- The moving platform of a delta robot: six rods hold it level, and it carries the tool below. 60 a year.
- Datum: the plane of the rod pivots, on the tool axis.
- Three pivot lines, 120 degrees apart, lie 108 mm from the axis. On each, two pivots run in pairs of flanged bearings, 30 mm outside diameter. Their lugs have faces 41 and 86 mm either side of the line's middle. The outer bearing's flange rests on the 86 mm face; the inner one's stands 0.6 mm off the 41 mm face, and is bonded so.
- At each 41 mm face a nut stands out 10.6 mm and needs a spanner.
- Below, a 110 × 106 mm carbon tube begins 33 mm under the datum.
- A drive shaft, up to 40 mm thick, comes down through the middle and tilts up to 40 degrees about a point 33 mm under the datum.
- Load at the tool face, 251 mm down: 200 N downward, 140 N sideways.
- It accelerates at 2.3 g, so mass counts.

Every gram here is accelerated with the load, so I use 6061 and remove what carries nothing. At 60 a year it is milled from solid; a casting would need a pattern, and its bearing bores would still be machined.

Three arms, 150 mm wide, end in pairs of round lugs of 21 mm radius, bored 30.02 mm for bearings that are bonded in. An 82 mm notch between the lugs gives the nuts and the spanner their room.

The middle is a funnel, 96 mm wide below and 164 mm at the top. At 40 degrees the shaft's flank reaches about 66 mm from the axis at the top, against 82 mm of funnel. A spigot of 105.8 mm, 22 mm long, takes the carbon tube with epoxy.

Pockets from below, in two steps of 18 and 42 mm, follow the funnel's slope and leave 5 mm under the top face and at the arm's sides.

CAD program (CadQuery, mm):

```python
"""Platform."""

import cadquery as cq
from math import acos, atan2, cos, hypot, radians, sin, sqrt

EDGE = 0.5  # lead-in chamfer of turned edges and seats
SLIP = 0.04  # half of it is added to a bore that a bearing slides into
BOND = 0.2  # on diameter, for epoxy
ARM_ANGLES = (0, 120, 240)
PLATFORM_RADIUS = 108
LUG_R, LUG_IN, LUG_OUT = 21, 41, 86
LUG_BEARING = (17, 30, 7)
LUG_BORE = LUG_BEARING[1] + SLIP / 2
PLATFORM_TOP, PLATFORM_BOTTOM, PLATFORM_ARM_W, PLATFORM_FILLET = 14, -33, 150, 8.5
PLATFORM_NOTCH_Y, PLATFORM_NOTCH_R = 67, 20
PLATFORM_POCKETS, PLATFORM_POCKET_R = [([(46, 86), (46, 50), (58, 37), (70, 44), (70, 86)], 18), ([(46, 86), (46, 72), (70, 47), (70, 86)], 42)], 6.5
FUNNEL_D, FUNNEL_BORE, FUNNEL_BOTTOM, PLATFORM_SPIGOT = 164, 96, -36, 22
SKIRT_BORE = 106


def tangent_from(point, radius):
    """Where a line from the point touches a circle about the origin, turning anticlockwise."""
    angle = atan2(point[1], point[0]) + acos(radius / hypot(*point))
    return radius * cos(angle), radius * sin(angle)


# side profile of an arm, with the fillet between its top and the round of the lugs
chin = tangent_from((-LUG_R, PLATFORM_BOTTOM), LUG_R)
reach = LUG_R + PLATFORM_FILLET
rise = PLATFORM_TOP + PLATFORM_FILLET
run = sqrt(reach**2 - rise**2)
arm = (
    cq.Workplane("YZ", origin=(-PLATFORM_ARM_W / 2, 0, 0))
    .moveTo(0, PLATFORM_BOTTOM)
    .lineTo(PLATFORM_RADIUS - LUG_R, PLATFORM_BOTTOM)
    .lineTo(PLATFORM_RADIUS + chin[0], chin[1])
    .threePointArc(
        (PLATFORM_RADIUS + LUG_R, 0),
        (PLATFORM_RADIUS - run * LUG_R / reach, rise * LUG_R / reach),
    )
    .tangentArcPoint((PLATFORM_RADIUS - run, PLATFORM_TOP), relative=False)
    .lineTo(0, PLATFORM_TOP)
    .close()
    .extrude(PLATFORM_ARM_W)
)
for x in (-LUG_OUT, PLATFORM_ARM_W / 2):
    lug = (
        cq.Workplane("YZ", origin=(x, PLATFORM_RADIUS, 0))
        .circle(LUG_R)
        .extrude(LUG_OUT - PLATFORM_ARM_W / 2)
    )
    arm = arm.union(lug)
notch = (
    cq.Workplane("XY")
    .box(2 * LUG_IN, PLATFORM_RADIUS, 4 * LUG_R)
    .edges("|Z")
    .fillet(PLATFORM_NOTCH_R)
    .translate((0, PLATFORM_NOTCH_Y + PLATFORM_RADIUS / 2, 0))
)
arm = arm.cut(notch)
for side in (1, -1):
    lug_face = cq.Plane((side * LUG_OUT, PLATFORM_RADIUS, 0), (0, side, 0), (side, 0, 0))
    bore = cq.Workplane(lug_face).circle(LUG_BORE / 2).extrude(LUG_IN - LUG_OUT)
    lead_in = cq.Workplane(lug_face).circle(LUG_BORE / 2 + EDGE).extrude(-EDGE, taper=45)
    arm = arm.cut(bore).cut(lead_in)

arms = [arm.val().rotate(cq.Vector(0, 0, 0), cq.Vector(0, 0, 1), angle) for angle in ARM_ANGLES]
platform = cq.Workplane(obj=arms[0].fuse(*arms[1:]).clean())

crease = PLATFORM_ARM_W / 2 / sin(radians(60))
platform = (
    platform.edges("|Z")
    .filter(lambda e: abs(hypot(e.Center().x, e.Center().y) - crease) < 0.01)
    .fillet(PLATFORM_FILLET)  # the creases between the arms take the cutter's radius
)

foot = PLATFORM_BOTTOM - PLATFORM_SPIGOT
spigot = (
    cq.Workplane("XY", origin=(0, 0, foot))
    .circle((SKIRT_BORE - BOND) / 2)
    .extrude(PLATFORM_SPIGOT + 2)
    .faces("<Z")
    .edges()
    .chamfer(EDGE)
)
funnel = (
    cq.Workplane("XZ")
    .polyline([
        (0, foot),
        (FUNNEL_BORE / 2, foot),
        (FUNNEL_BORE / 2, FUNNEL_BOTTOM),
        (FUNNEL_D / 2, PLATFORM_TOP),
        (0, PLATFORM_TOP),
    ])
    .close()
    .revolve(360, (0, 0), (0, 1))
)
platform = platform.union(spigot).cut(funnel)

# the two pockets of each arm, in steps
for corners, depth in PLATFORM_POCKETS:
    mirrored = [(-x, y) for x, y in reversed(corners)]
    for points in (corners, mirrored):
        outline = cq.Sketch().polygon(points + points[:1]).vertices().fillet(PLATFORM_POCKET_R)
        pocket = cq.Workplane("XY", origin=(0, 0, PLATFORM_BOTTOM)).placeSketch(outline).extrude(depth)
        for angle in ARM_ANGLES:
            platform = platform.cut(pocket.rotate((0, 0, 0), (0, 0, 1), angle))

result = platform
```
